A treadmill's motor hood ends in a hollow sheet-metal cap on each side. Inside each cap we want one upright member that closes the space round the frame beam and stiffens the cap. Two a year.

Datum: the beam's outer face and top; outward and up are positive.

- The cap's inside runs through (27.5, −92.5), (66.5, −63.3), (66.5, 121.3) and (27.5, 150.5), with level floor and roof running inward from the first and last.
- A sheet wall's outer face stands at −2.5, from +10 up.
- The beam is 50 high. It is painted and must not be touched.
- Under the beam the motor tray's side wall runs from the beam down to the cap's floor, with its outer face at −14. It stays on the frame when the cap comes off, so keep clear of it too.
- A mounting tab, 10 thick, lies on the beam's top and reaches to the cap's side. Your part stands against the tab's edge, and is held by tab and cap.
- On the left cap a 30 mm square post stands on the upper slope, right over your part and centred at 48, with its top at 242. Allow for a hand pushing it sideways with 200 N.

One flat plate can do both jobs: it fills the cap's section, and in its own plane it is stiff. It is cut by laser from 4 mm S235, which welds to the sheet cap and to the 10 mm tab.

The outline follows the cap's inside from floor to roof, 243 mm high, so that it can be welded along the slopes and the side. On the inner side it meets the sheet wall above the tab. Beside and below the beam it stays 2 mm clear, which spares the paint and lets the cap slide on. Under the beam it reaches 12 mm inward to shut off the corner. All corners have a 3 mm radius.

A push of 200 N at the post's top, 242 mm over the beam, makes 48 N m at the tab. The plate is 64 mm wide there: 48,000 / (4 × 64²/6) = 18 MPa. The right cap has no post, but the same plate closes it.

The part in CadQuery (millimetres):

```python
"""Cap rib. Shuts the cap off round the side beam, and takes a push on the hood post down to the tab.

x runs outward from the treadmill's middle and y up from the floor: the brief's datum lies at (392, 253).
"""

import cadquery as cq

Z = cq.Vector(0, 0, 1)
BELT_Z = 300
BELT_T = 2
DRUM_D = 65
DRUM_BEARING = (25, 52, 15)  # 6205
AXLE_D, AXLE_Z = DRUM_BEARING[0], BELT_Z - BELT_T - DRUM_D / 2
SIDE_W = 40
SIDE_H = 50
SIDE_X = 372
SIDE_TOP = AXLE_Z - AXLE_D / 2
SIDE_LOW = SIDE_TOP - SIDE_H
SKIN_T = 1.5
HOOD_SIDE = [(-945, 375), (-1222, 375), (-1283, 255), (-1252, 189), (-905, 189), (-880, 250)]
CAP_X = 460
CAP_CHAMFER_X = 40
CAP_CHAMFER = 30
CAP_TAB_T = 10
CAP_WALL_X = 388
CAP_RIB_T = 4
TRAY_X = 378


def beside(line, distance):
    """The polyline that runs at that distance to the left of a polyline."""
    line = [cq.Vector(*p) for p in line]
    normals = [Z.cross(b - a).normalized() for a, b in zip(line, line[1:])]
    pairs = zip(normals[:1] + normals, normals + normals[-1:])
    return [p + (m + n) * (distance / (1 + m.dot(n))) for p, (m, n) in zip(line, pairs)]


low, top = HOOD_SIDE[3][1] - CAP_CHAMFER, HOOD_SIDE[0][1] + CAP_CHAMFER
wall, beam = CAP_WALL_X + SKIN_T, SIDE_X + SIDE_W / 2 + 2
inner, edge = TRAY_X + 2, CAP_X - CAP_CHAMFER_X
inside = beside([(inner, low), (edge, low), (CAP_X, low + CAP_CHAMFER), (CAP_X, top - CAP_CHAMFER), (edge, top), (wall, top)], SKIN_T)
outline = [(p.x, p.y) for p in inside] + [
    (wall, SIDE_TOP + CAP_TAB_T),
    (beam, SIDE_TOP),
    (beam, SIDE_LOW - 2),
    (inner, SIDE_LOW - 2),
]

result = (
    cq.Workplane("XY")
    .polyline(outline)
    .close()
    .extrude(CAP_RIB_T / 2, both=True)
    .edges("|Z")
    .fillet(3)
)
```
